The 10 mm deck of a 15 t rail transfer cart needs lengthwise support between its cross beams, and this part gives it along one of three lines, 315 mm apart. It runs under the deck from the face of an end rib (the datum) to the flange tips of the last beam at 4,089 mm, where it also helps to carry a hatch whose opening starts at 4,049 mm. The backs of the five beams stand at 259, 1,209, 2,109, 3,059 and 4,009 mm. Short cross ribs meet its sides midway between them. The beams are 250 mm deep and will be cut from above to let the part through, but each must keep at least 120 mm of depth below the cut. The worst load is 15 t on one square metre, 46 N per mm of length. The cart works indoors, and sixty are needed a year.

The longest span between beams is 950 mm, so the part must take 46 x 950²/8 = 5.2 kN m if I count each span as a simple beam. A 12 x 120 mm flat bar, welded to the deck, works with a 315 mm strip of the plate as its upper flange. The section modulus at the lower edge is then about 57,000 mm³, which gives 92 MPa. Mild steel S235 is enough.

The 120 mm height leaves 130 mm of each beam uncut. One bar, 4,089 mm long, passes through all five beams, so no short lengths have to be fitted between the beams. It ends at the last beam's flange tips and so reaches 40 mm into the hatch's opening.

The bar is sawn to length with square ends and has no holes or notches. All the fitting is done in the beams, which are cut to shape anyway.

CAD program (build123d, mm):

```python
"""Front stiffener. The origin is at mid-length on the lower edge: the end rib's face is at x = -2044.5, and the deck lies on z = 120.
END_X and STATIONS count from the cart's middle."""

from build123d import *

FLAT_T = 12  # of ledges, ribs and stiffeners
END_X = 4230
STATIONS = [(-3700, 1), (-2750, 1), (-1850, 1), (-900, -1), (50, 1), (1090, -1), (1850, -1), (2750, 1), (3700, -1)]
BATTERY_STATIONS = (4, 5)
BEAM_W = 80
STIFFENER_H = 120
END_RIB_X = (STATIONS[-1][0] + END_X) // 2  # halves each end bay, which keeps its plate to 140 MPa under 15 t on a square metre
FRONT_RUN = (FLAT_T / 2 - END_RIB_X, STATIONS[BATTERY_STATIONS[0]][0] + BEAM_W)  # the stiffeners run on to the flanges' tips, where they carry the hatch
length = FRONT_RUN[1] - FRONT_RUN[0]
width = FLAT_T
height = STIFFENER_H

with BuildPart() as bar:
    Box(length, width, height, align=(Align.CENTER, Align.CENTER, Align.MIN))

result = bar.part
```
